The user sets how much air goes into frothed milk by turning a shaft that stands up through a jug's lid. Design the knob for it.

Heights are from the shaft's shoulder, 0.5 mm above the lid.
- Shaft: 6.4 mm across with a flat 2.4 mm from its axis, 7 mm tall. The knob is pushed on by hand and must stay on in use.
- It turns 135°; the shaft has its own end stops.
- It should click every 45°. For this the lid has a springy upright peg, 9.3 mm from the axis, about 2.4 mm thick at its top, which ends at 9.5 mm. The peg may be bent 0.4 mm at most.
- The setting must be readable and the knob easy to grip with wet fingers.
- Hot, damp air, milk splashes, washing up.
- One per machine, 200,000 machines a year.

The peg already is a spring, so the knob only needs something for it to click into. Inside the top I put a ring with eight notches, 45° apart and 2.52 mm across, on the peg's own radius. Between notches the ring bends the peg inwards by 0.35 mm, inside its limit. The ring sits only at the top, from 7.5 to 10 mm, where the peg is softest.

The hub has a D-shaped bore 0.08 mm tighter than the shaft, so it presses on and can't slip round. It is 10 mm deep and never bottoms on the 7 mm shaft.

Outside, the knob is 28 mm across and 12 mm high, enough for two wet fingers. Its skirt covers peg and notches. A groove down the side would show how far the knob is turned, but not which setting that is, since the lid has no marks for it to point at. So the top itself bears four signs, 45° apart, raised by 0.4 mm and up to 4.9 mm high. The one at the jug's front, opposite the peg, stands upright to the user and names the setting: a drop for rinsing, then a line of milk with three bubbles over it for much foam, one for little foam and none for plain milk. The D-shaped bore goes on only one way round, with the shaft's flat towards the peg at little foam, so the signs always agree with the clicks.

I mould it in acetal, which slides well on the peg and keeps its press fit.

The model, in CadQuery:

```python
"""Foam dial."""

from math import radians, sqrt, tan
import cadquery as cq

DRAFT = 0.6  # degrees; the hub and its bore lean by this
THIN = 2
LID_TOP = 229.5
DIAL_TOP = 242
DIAL_SHAFT = (6.4, 2.4)
CLICK_R, CLICK_D, CLICK_H, CLICK_BITE, CLICK_STEP = 9.3, 2.4, 10, 0.35, 45  # the dial's detent
SIGN_R, SIGN_H = 9, 0.4  # the signs' distance from the axis, and how far they are raised

h = DIAL_TOP - LID_TOP - 0.5
dial = (
    cq.Workplane("XZ")
    .polyline([(0, h - THIN), (11.5, h - THIN), (12, 0), (14, 0), (13.3, h), (0, h)])
    .close()
    .revolve(360, (0, 0, 0), (0, 1, 0))
    .faces(">Z")
    .edges()
    .fillet(0.5)
)

post = (
    cq.Workplane("XZ")
    .polyline([(0, h - THIN), (5, h - THIN), (5 - (h - THIN) * tan(radians(DRAFT)), 0), (0, 0)])
    .close()
    .revolve(360, (0, 0, 0), (0, 1, 0))
)
dial = dial.union(post)

# D-shaped shaft hole
r, flat = DIAL_SHAFT[0] / 2 - 0.04, DIAL_SHAFT[1] - 0.04
w = sqrt(r**2 - flat**2)
shaft = (
    cq.Workplane("XY")
    .moveTo(-w, flat)
    .threePointArc((0, -r), (w, flat))
    .close()
    .extrude(h - THIN, taper=DRAFT)
)
dial = dial.cut(shaft)

# a notch for each click
click_plane = cq.Workplane("XY", origin=(0, 0, CLICK_H - 2.5))
click_depth = h - THIN - (CLICK_H - 2.5)
ring = click_plane.circle(12).circle(CLICK_R + CLICK_D / 2 - CLICK_BITE).extrude(click_depth)
notches = (
    click_plane.polarArray(CLICK_R, 0, 360, 360 // CLICK_STEP)
    .circle((CLICK_D + 0.12) / 2)
    .extrude(click_depth)
)
dial = dial.union(ring).cut(notches)

# a sign for each setting, drawn at the jug's front (-y) and turned to where it stands at little foam
sign_plane = cq.Workplane("XY", origin=(0, -SIGN_R, h))
drop = (
    sign_plane
    .moveTo(0, 2.3)
    .lineTo(1.3, 0.05)
    .threePointArc((0, -2.2), (-1.3, 0.05))
    .close()
    .extrude(SIGN_H)
)
milk = sign_plane.moveTo(0, -1.8).rect(4, 0.8).extrude(SIGN_H)
bubble = sign_plane.circle(0.8).extrude(SIGN_H)
bubbles = sign_plane.pushPoints([(-1.1, 0), (1.1, 0), (0, 1.9)]).circle(0.8).extrude(SIGN_H)
signs = [drop, milk.union(bubbles), milk.union(bubble), milk]  # rinsing, much foam, little foam, plain milk
for click, sign in enumerate(signs):
    dial = dial.union(sign.rotate((0, 0, 0), (0, 0, 1), (2 - click) * CLICK_STEP))
result = dial
```
